Under a toy's chest button we need one part that closes a contact and pushes the button back.

It sits on a circuit board 1 mm thick; the board's front face and the button's axis are the datum. Two bare tracks lie at the datum, to be bridged by a bought carbon pill, 2.2 across and 0.5 thick. The board has two holes of 1.2, at 3.1 to the side and 3.1 up or down from the axis, diagonally opposite.

The button's stem is 2.8 across and ends 4.05 above the board at rest. It travels 0.8, and the contact should close near the middle of that. Two feet of the button, above and below, from 4.1 off the axis outward, end 1.2 above the board at rest. They come down on it only under an overload or a push at the button's edge, and must then find bare board.

A finger should feel a light click. Dry indoor use, 200,000 a year.

Spring and switch in one piece means rubber. Silicone is compression moulded straight over the carbon pill, so the two leave the mould as one.

The base is 7.8 square and 0.8 thick, and ends 0.2 short of the button's feet. From it a thin cone, with a web of about 0.35, narrows from 6.3 to 4.5 across. The web should buckle under the finger, which gives the click, and spring back.

A web of 0.53 would be too stout for a light click: held at both ends, it buckles at a squeeze of 3.3 x (0.53 / 1.92)² = 25%, which it reaches only as the pill lands, and in silicone of 50 Shore A that takes 3 to 4 N. At 0.35 the web buckles at 3.3 x (0.35 / 1.92)² = 11%, about 0.1 into the stroke, under little more than 1 N.

The top is 4.2 high, so the stem preloads it by 0.15 and the button doesn't rattle. The pill hangs 0.6 above the tracks and lands after 0.45 of stroke. The remaining 0.35 squeezes the solid top and presses the pill on.

Two pegs of 1.45 are pushed into the 1.2 holes and hold by their own squeeze; their ends are chamfered to start. A shallow channel under the base lets air out, which would otherwise cushion the stroke.

CAD program (build123d, mm):

```python
"""Key dome."""

from build123d import *

KEY_BASE = 7.8
KEY_BASE_T = 0.8
KEY_H = 4.2
KEY_SKIRT_D = 6.2
KEY_TOP_D = 4.4
KEY_WEB = 0.35  # thin enough to buckle early in the stroke, with a light click
KEY_PEG, KEY_PEG_D, KEY_PEG_GRIP, KEY_PEG_L, KEY_VENT_W = 3.1, 1.2, 0.25, 1.8, 0.8
PILL_D, PILL_T, PILL_GAP = 2.2, 0.5, 0.6  # carbon contact: it closes after 0.45; a button tilted by a push at its edge lands a foot only after 0.6

# a silicone dome that snaps over, lands its pill on the board and returns the button
skirt, top, knee = KEY_SKIRT_D / 2, KEY_TOP_D / 2, KEY_H - 1.7
with BuildPart() as key:
    with BuildSketch():
        RectangleRounded(KEY_BASE, KEY_BASE, 0.5)
        Circle(skirt - KEY_WEB, mode=Mode.SUBTRACT)
    extrude(amount=KEY_BASE_T)
    with BuildSketch(Plane.XZ):
        Polygon((0, PILL_GAP + PILL_T), (PILL_D / 2, PILL_GAP + PILL_T), (PILL_D / 2, knee), (top - KEY_WEB, knee), (skirt - KEY_WEB, KEY_BASE_T), (skirt + 0.05, KEY_BASE_T), (top + 0.05, knee), (top - 0.2, KEY_H), (0, KEY_H), align=None)
    revolve(axis=Axis.Z)
    with Locations((KEY_PEG, KEY_PEG), (-KEY_PEG, -KEY_PEG)):
        Cylinder((KEY_PEG_D + KEY_PEG_GRIP) / 2, KEY_PEG_L, align=(Align.CENTER, Align.CENTER, Align.MAX))
    chamfer(key.edges().group_by(Axis.Z)[0], 0.3)
    Box(KEY_BASE + 1, KEY_VENT_W, 0.5, mode=Mode.SUBTRACT)  # air vents

result = key.part
```
